Each leg of a 1.55 kg robot ends in a sprung plunger that tells a switch when the foot is down. Design the plunger.

Heights are from the centre of the rubber foot, up the axis.
- Rubber foot: an 11 mm ball, bonded on; its top face is at 4 mm, with a 4.06 mm hole down to -2.2 mm.
- Guide collar: mouth at 31 mm, bore 10.7 to 10.9 mm; inner step at 42.5 mm; upper bore 5.24 mm or wider, ending in a flat top face at 61 mm.
- Spring: 7 mm outside, 0.5 mm wire, between 50 mm and the plunger, 10 mm long with the foot off the floor.
- Switch button: rests on the plunger's end at 63.5 mm.

Travel is 2.5 mm, and the plunger must not fall out when the leg is raised. Load: 7.6 N along the axis, 10 N sideways at the floor. Dust, dry air. 18,000 a year.

A stepped round pin at 18,000 a year suits cold heading: the stem and the stud are extruded from wire of about 8.4 mm and the thick part is upset, where turning would cut some 40 % of a 10.5 mm bar away. Aluminium 5052 heads well and is light; it slides bare in the plastic collar, and its wear has to be tested.

The guided part is 10.5 mm across up to a shoulder at 40 mm. The spring sits on that shoulder, and it meets the collar's step at 42.5 after 2.5 mm, which stops the travel. Below 28.5 mm the pin tapers to 8.5, so the taper never enters the collar's mouth.

A 5 mm stem runs through the upper bore to 63.5 mm and presses the switch. A groove turned at 61 mm takes an E-clip, which rests on the collar's top and keeps the pin in.

A 4 mm stud holds the rubber foot. With 10 N at the floor, 9.5 mm away, its root sees 95 / 6.3 = 15 MPa, well within the metal.

CAD program (build123d, mm):

```python
"""Foot pin."""

from build123d import *

PIN_D, PIN_TIP_D, PIN_FROM, STUD_D, STUD_FROM = 10.5, 8.5, 4, 4, -2
COLLAR_FROM = 31
PIN_SHOULDER = 40
FOOT_TRAVEL = 2.5
STEM_D, STEM_TOP, CLIP_GROOVE, CLIP_T = 5, 63.5, 4, 0.7
COLLAR_TOP = 61
PIN_PROFILE = [(0, STUD_FROM), (STUD_D / 2 - 0.4, STUD_FROM), (STUD_D / 2, STUD_FROM + 0.4), (STUD_D / 2, PIN_FROM), (PIN_TIP_D / 2, PIN_FROM),
               (PIN_D / 2, COLLAR_FROM - FOOT_TRAVEL), (PIN_D / 2, PIN_SHOULDER - 0.3), (PIN_D / 2 - 0.3, PIN_SHOULDER), (STEM_D / 2, PIN_SHOULDER),
               (STEM_D / 2, STEM_TOP - 0.4), (STEM_D / 2 - 0.4, STEM_TOP), (0, STEM_TOP)]

with BuildPart() as pin:
    with BuildSketch(Plane.XZ):
        Polygon(*PIN_PROFILE, align=None)
        with Locations((CLIP_GROOVE / 2, COLLAR_TOP)):  # groove for a DIN 6799 clip of size 4
            Rectangle(2, CLIP_T + 0.05, align=Align.MIN, mode=Mode.SUBTRACT)
    revolve()

result = pin.part
```
